Each of three motors in a watertight plastic box needs a mount that lets its 8 mm shaft out into the pool and its 23 W of heat with it. The motor's face has a centring spigot, 21.9 mm across and 2 mm high, and four M4 threads on a 52 mm circle; the box wall is 4 mm thick, flat inside to 44 mm across, with a round hole of 32.4 mm, and at one motor a 3.8 mm peg stands 26 mm from the axis to take the torque. Outside is chlorinated or salt water at up to 0.5 bar, the fastest shaft turns at 2,800 rpm, and 24,000 pieces are needed a year.

Heat and water meet in this part, so it is brass, CW617N: it conducts, forges and machines well. This grade can lose zinc in chlorinated or salt water, so that must be tested. A 62 mm flange, 4 mm thick, lies between motor and wall, and a neck with an M32 × 1.5 thread passes through the hole to a nut. No screw pierces the wall.

The 22 mm bore centres the motor's spigot and then holds two shaft seals, 7 mm wide each; a 10 mm mouth stops them. An O-ring of 2 mm cord lies in a 1.5 mm groove in the flange, squeezed by a quarter. The four motor screws are countersunk outside that groove, on the dry side, so the flange lies flat. A fifth hole takes the peg.

Turned from 62 mm bar, over two thirds would become chips. At 24,000 a year a hot forging pays; both sides are then turned, and the groove and holes milled.

CAD program (build123d, mm):

```python
"""Seal housing."""

from math import cos, radians, sin, tan
from build123d import *

CUT = Mode.SUBTRACT
DRAFT = 1
FINE_DRAFT = 0.6
SEAL_D, SEAL_W, SPIGOT_H = 22, 7, 2
SEAL_DEEP = SPIGOT_H + 2 * SEAL_W + 0.2
HOUSING_D, HOUSING_T, HOUSING_L, HOUSING_MOUTH = 62, 4, 18, 10
NECK_THREAD = 32
ORING_BORE = 36
ORING_CORD = 2
ORING_GROOVE = 2.7
ORING_DEEP = 1.5
MOTOR_PCD = 52
MOTOR_SCREW_CLEAR = 4.3
MOTOR_SCREW_HEAD = 9


def lean(height, angle=DRAFT):
    """How far a drafted wall runs in over a height."""
    return height * tan(radians(angle))


def level(z):
    return Plane.XY.offset(z)


def polar(centre, radius, angle):
    return (centre[0] + radius * cos(radians(angle)), centre[1] + radius * sin(radians(angle)))


def post(places, d, z0, z1, draft=FINE_DRAFT, mode=Mode.ADD):
    """Round bosses, pins or holes, d across at z0 and narrowing toward z1."""
    tip = d / 2 - lean(abs(z1 - z0), draft)
    low, high = (d / 2, tip) if z1 > z0 else (tip, d / 2)
    with Locations(*[(x, y, (z0 + z1) / 2) for x, y in places]):
        Cone(low, high, abs(z1 - z0), mode=mode) if draft else Cylinder(d / 2, abs(z1 - z0), mode=mode)


def hole(places, d, z0, z1):
    post(places, d, z0, z1, 0, CUT)


def turned(*points, mode=Mode.ADD):
    """A body of revolution about Z through points (radius, z)."""
    with BuildSketch(Plane.XZ) as section:
        with BuildLine():
            Polyline(*points, close=True)
        make_face()
    return revolve(section.sketch, Axis.Z, mode=mode)


MOTOR_SCREWS = [polar((0, 0), MOTOR_PCD / 2, 45 + 90 * k) for k in range(4)]
PEG = (MOTOR_PCD / 2, 0)

bore, neck, rim = SEAL_D / 2, NECK_THREAD / 2, HOUSING_D / 2
head = (MOTOR_SCREW_HEAD - MOTOR_SCREW_CLEAR) / 2
with BuildPart() as housing:
    turned((bore + 0.5, 0), (rim, 0), (rim, HOUSING_T), (neck, HOUSING_T), (neck, HOUSING_L - 1), (neck - 1, HOUSING_L),
           (HOUSING_MOUTH / 2, HOUSING_L), (HOUSING_MOUTH / 2, SEAL_DEEP), (bore, SEAL_DEEP), (bore, 1.4))
    with BuildSketch(level(HOUSING_T)):
        Circle((ORING_BORE + ORING_CORD + ORING_GROOVE) / 2)
        Circle((ORING_BORE + ORING_CORD - ORING_GROOVE) / 2, mode=CUT)
    extrude(amount=-ORING_DEEP, mode=CUT)
    hole([*MOTOR_SCREWS, PEG], MOTOR_SCREW_CLEAR, 0, HOUSING_T)
    post(MOTOR_SCREWS, MOTOR_SCREW_HEAD + 0.2, HOUSING_T, HOUSING_T - head - 0.1, 45, CUT)

result = housing.part
```
